For the electromagnet of a holding brake, 20,000 a year, we need the carrier of the coil. It drops into a ring groove in an iron yoke, 47 mm inside, 63 mm outside and 20.5 mm deep, and is potted there; nothing may stand above the pole face at the groove's mouth. The coil is 1,320 turns of 0.27 mm enamelled wire, just under 0.3 mm over the enamel, and reaches about 110 °C on 24 V. The wire is wound under tension on the carrier before it goes into the yoke.

The groove leaves 8 mm between its walls, so thin plastic means more copper. Walls of 0.85 to 1.1 mm in PBT-GF30 V0 stand the winding tension and 110 °C.

The winding room is 17.8 mm wide at its root. That takes 60 turns a layer, and 22 layers make 1,320 turns in about 6.5 mm of height, inside the flanges' 62.7 mm.

Two slides form the winding room, so the flanges taper by 2 degrees toward their rims. The bore is narrowest at mid-length, 47.3 mm, and opens by 1 degree each way, so core and cavity part there. Corners of R0.5 at the root strengthen the thin flanges.

Each flange has a flat 0.4 mm deep. The gate lies on one of them, and its stub stays clear of the yoke. At 20 mm long, the bobbin ends 0.5 mm below the pole face.

The part in CadQuery (millimetres):

```python
"""Brake bobbin."""

import math
import cadquery as cq

MOULD_DRAFT = 1
BOSS_DRAFT = 2
GROOVE_IN_D = 47
GROOVE_OUT_D = 63
BOBBIN_T = 0.85
BOBBIN_R = 0.5
BOBBIN_PLAY = 0.3
BOBBIN_L = 20
GATE_FLAT = 0.4  # on the bobbin's flanges, so that the gate's vestige clears the yoke


def lean(length, draft):
    return length * math.tan(math.radians(draft))


BOBBIN_BORE, BOBBIN_D = GROOVE_IN_D + BOBBIN_PLAY, GROOVE_OUT_D - BOBBIN_PLAY
BOBBIN_MOUTH = BOBBIN_BORE + lean(BOBBIN_L, MOULD_DRAFT)
BOBBIN_CORE_D = BOBBIN_MOUTH + 2 * BOBBIN_T
BOBBIN_ROOT_T = BOBBIN_T + lean((BOBBIN_D - BOBBIN_CORE_D) / 2, BOSS_DRAFT)

gate_flat = cq.Workplane("XY", origin=(0, BOBBIN_D / 2, 0)).box(BOBBIN_D, 2 * GATE_FLAT, BOBBIN_L)

bobbin = (
    cq.Workplane("XZ")
    .polyline([
        (BOBBIN_BORE / 2, BOBBIN_L / 2),
        (BOBBIN_MOUTH / 2, 0),
        (BOBBIN_D / 2, 0),
        (BOBBIN_D / 2, BOBBIN_T),
        (BOBBIN_CORE_D / 2, BOBBIN_ROOT_T),
        (BOBBIN_CORE_D / 2, BOBBIN_L / 2),
    ])
    .close()
    .revolve(360, (0, 0, 0), (0, 1, 0))
    .edges("%CIRCLE")
    .filter(lambda edge: abs(edge.Center().z - BOBBIN_ROOT_T) < 0.01)
    .fillet(BOBBIN_R)
    .faces("<Z")
    .edges(cq.selectors.RadiusNthSelector(0))
    .fillet(BOBBIN_R + BOBBIN_T)
    .cut(gate_flat)
    .mirror("XY", (0, 0, BOBBIN_L / 2), union=True)
)

result = bobbin
```
